- Holds the lower part of a vehicle's sheet corner cover to the frame, so that a knock does not push it in.
- Datum: the frame's M8 threaded hole, in a flat upright face. x runs along that face toward the corner, y straight out from it.
- The cover has a flat steel strap inside, 20 mm high, level with the hole. Its inner face stands at 45° and follows x + y = 77.6 mm.
- The joint to the strap is permanent; the joint to the frame must come undone from outside, with the neighbouring panel and wheel off. The wheel is 140 mm across; its axis lies at x -56.2 mm, 43 mm above the hole, and its inner face 11 mm out from the frame, so it hides part of the screw's head.
- Loads are knocks by hand or foot. Dry indoor store.
- 600 pieces a year; no press dies.

Two faces at 45° to each other have to be joined, one by a screw and one for good. A bent strip does both. It is S355, 3.42 mm thick and 20 mm wide, to match the strap, laser cut and bent with a 3 mm inside radius.

The foot lies flat on the frame with a 9 mm hole for the M8 screw. A 45° bend leads the strip out to x 54, y 23.6, where it meets the strap's plane. A 90° bend then lays the last leg along the strap. About 16 mm of that leg is flat, enough for a weld along its edges.

The strip is thicker than cover sheet because it stands alone between its two ends and takes a knock in bending.

The part in CadQuery (millimetres):

```python
"""Corner stay, from the frame to the strap in the cover. The origin is the frame's threaded hole; y runs to the corner (the brief's x), and -z points out from the frame (the brief's y)"""

import math
import cadquery as cq

LENGTH = 1100
WIDTH = 980
SKIN = 1.9
CORNER = 43  # cut off each corner at 45 degrees
STAY_AT = (484, 67)
STAY_WIDE = 20
STAY_REACH = 12
STAY_T = 3.42
STAY_BEND = 3
LANE_OUT = 489
CARTRIDGE_SEAT = 59
SIDE_OUT = LANE_OUT - CARTRIDGE_SEAT
CLEAR = {3: 3.4, 4: 4.5, 5: 5.5, 6: 6.6, 8: 9, 10: 11, 12: 13.5}

land = (LENGTH / 2 - STAY_REACH - STAY_AT[0], WIDTH / 2 - CORNER + STAY_REACH - 2 * SKIN * math.sqrt(2) - SIDE_OUT)

# The sheet's outer and inner faces (y, z), with sharp bends
outer = [(-STAY_WIDE / 2, 0), (land[0] - land[1], 0), (land[0], -land[1]), (land[0] - 16, -land[1] - 16)]
slant = STAY_T / math.sqrt(2)
inner = [
    (outer[0][0], -STAY_T),
    (outer[1][0] - STAY_T * math.tan(math.radians(22.5)), -STAY_T),
    (outer[2][0] - STAY_T * math.sqrt(2), outer[2][1]),
    (outer[3][0] - slant, outer[3][1] + slant),
]

stay = cq.Workplane("YZ").polyline(outer + inner[::-1]).close().extrude(STAY_WIDE / 2, both=True)

for corners, radius in ((outer, STAY_BEND + STAY_T), (inner, STAY_BEND)):
    for y, z in corners[1:3]:
        stay = stay.edges("|X").edges(cq.selectors.NearestToPointSelector((0, y, z))).fillet(radius)

stay = stay.cut(cq.Workplane("XY").circle(CLEAR[8] / 2).extrude(-2 * STAY_T))

result = stay
```
